Cover for the arm lift at the front of a plate-handling instrument. Datum: rear face of the upright wall it fits on, the wall's centre line, and deck level.

- Wall: 6 mm thick, 164 mm wide, 211.5 mm high. Screws come from behind through four holes, 73 mm either side of centre, at heights 115 and 204 mm.
- Inside: a 42 mm square motor with 4 mm chamfers on its upright edges, its upright axis 31 mm forward, its top at 210 mm.
- A carrier with a plate runs out through the front: 134.4 mm wide, from 14 to 31 mm high.
- An arm 22 mm wide moves up and down through the front. With its wires it sweeps heights from 35 to 148 mm.
- Load: handling only.
- Wiped with 70% ethanol; seen by the customer.
- 400 a year. Tooling money is short.

Tooling money is short, so I mould the cover without side cores. Everything must then release along one line, and I pull it straight forward off the wall. The sides, top and openings have 1 degree of draft that way, and the screw bosses point along it too.

The skin is 3 mm ABS, painted. It slips over the wall's edges with 0.5 mm to spare. A rounded crown reaches 58 mm forward, which leaves about 1 mm at the motor's front corners. The shoulders beside it stay shallow.

One opening serves both moving parts. Its foot is 140 mm wide and 33 mm high, about 2 mm above the plate. From there a slot 30 mm wide at the crown runs up to about 155 mm for the arm and its wires.

The four bosses take M3 inserts. They are cored almost to the face, so the skin in front of the cores stays about 2.8 mm thick. The boss walls, though, are about 2.6 mm thick where they meet the 3 mm skin, and more than about 1.8 mm (60%) tends to leave sink marks. So a groove 1 mm deep and 2 mm wide runs round the root of each boss, in the inside of the skin. It brings the thickest spot there from about 3.5 down to 3.2 mm, about what a 1.8 mm wall would give, and rings are then unlikely to show on the painted face. The grooves open towards the wall, so they need no side cores either.

The part in CadQuery (millimetres):

```python
"""Front cover."""

import math
import cadquery as cq

WALL_T = 6
TOWER_H, COVER_Y, COVER_T, DRAFT, DOOR_Y, DOOR_H = 215, 85.5, 3, 1, 70, 32.5
FRONT_BOSSES = [(y, z) for y in (-73, 73) for z in (115, 204)]
GROOVE_DEPTH = 1  # in the skin round each boss's root, against sink marks

SLOPE = math.tan(math.radians(DRAFT))


def front_shape(inset=0):
    """The front cover's skin, or its room: two flat shoulders and a crown."""
    back_y, corner_y = COVER_Y + 10 * SLOPE, COVER_Y - 33 * SLOPE
    profile = (
        cq.Workplane("XY", origin=(0, 0, -5))
        .polyline([
            (10, -back_y), (10, back_y), (-33, corner_y), (-34.5, 62),
            (-77.5, 0), (-34.5, -62), (-33, -corner_y),
        ])
        .close()
    )
    if inset:
        profile = profile.offset2D(-inset, "intersection")
    side = (
        cq.Workplane("XZ")
        .polyline([
            (0, -inset),
            (0, TOWER_H - inset),
            (-70, TOWER_H - inset - 70 * SLOPE),
            (-70, 70 * SLOPE - inset),
        ])
        .close()
        .extrude(100, both=True)
    )
    return (
        profile.extrude(TOWER_H + 10)
        .edges("|Z").edges("<<X[-3]").fillet(4 - inset)
        .edges("|Z").edges("<<X[-2]").fillet(30 + inset)
        .edges("|Z").edges("<X").fillet(90 - inset)
        .intersect(side)
        .faces(">Z").edges("not >X").fillet(0.5 if inset else 2)
    )


def facing_front(x):
    """A workplane that looks out through the cover's face, with z upwards."""
    return cq.Workplane(cq.Plane(origin=(x, 0, 0), xDir=(0, -1, 0), normal=(-1, 0, 0)))


def insert_bosses(body, points, start, length):
    """Cored bosses for M3 inserts, on the inside of the cover's face."""
    feet = facing_front(-start).pushPoints([(-y, z) for y, z in points])
    recesses = feet.circle(6.5).extrude(length + 5, taper=0.6).intersect(front_shape(COVER_T - GROOVE_DEPTH))
    return (
        body.cut(recesses)  # each boss fills its recess but for a groove 2 wide
        .union(feet.circle(4).extrude(length + 1.5, taper=-0.6))
        .cut(feet.circle(2).extrude(5))
        .cut(feet.circle(1.95).extrude(length, taper=0.6))
    )


door = (
    cq.Sketch()
    .polygon([
        (-DOOR_Y, -5), (DOOR_Y, -5), (DOOR_Y, DOOR_H + 0.5), (15.5, DOOR_H + 0.5),
        (15.5, 156), (-15.5, 156), (-15.5, DOOR_H + 0.5), (-DOOR_Y, DOOR_H + 0.5),
        (-DOOR_Y, -5),
    ])
    .vertices("not (<X or >X or >Y)").fillet(2)
    .reset()
    .vertices("(<X or >X or >Y) and (not <Y)").fillet(3)
    .reset()
)

cover = (
    front_shape()
    .cut(front_shape(COVER_T))
    .cut(facing_front(-28).placeSketch(door).extrude(32, taper=DRAFT))
)
cover = insert_bosses(cover, FRONT_BOSSES, WALL_T, 25)

result = cover
```
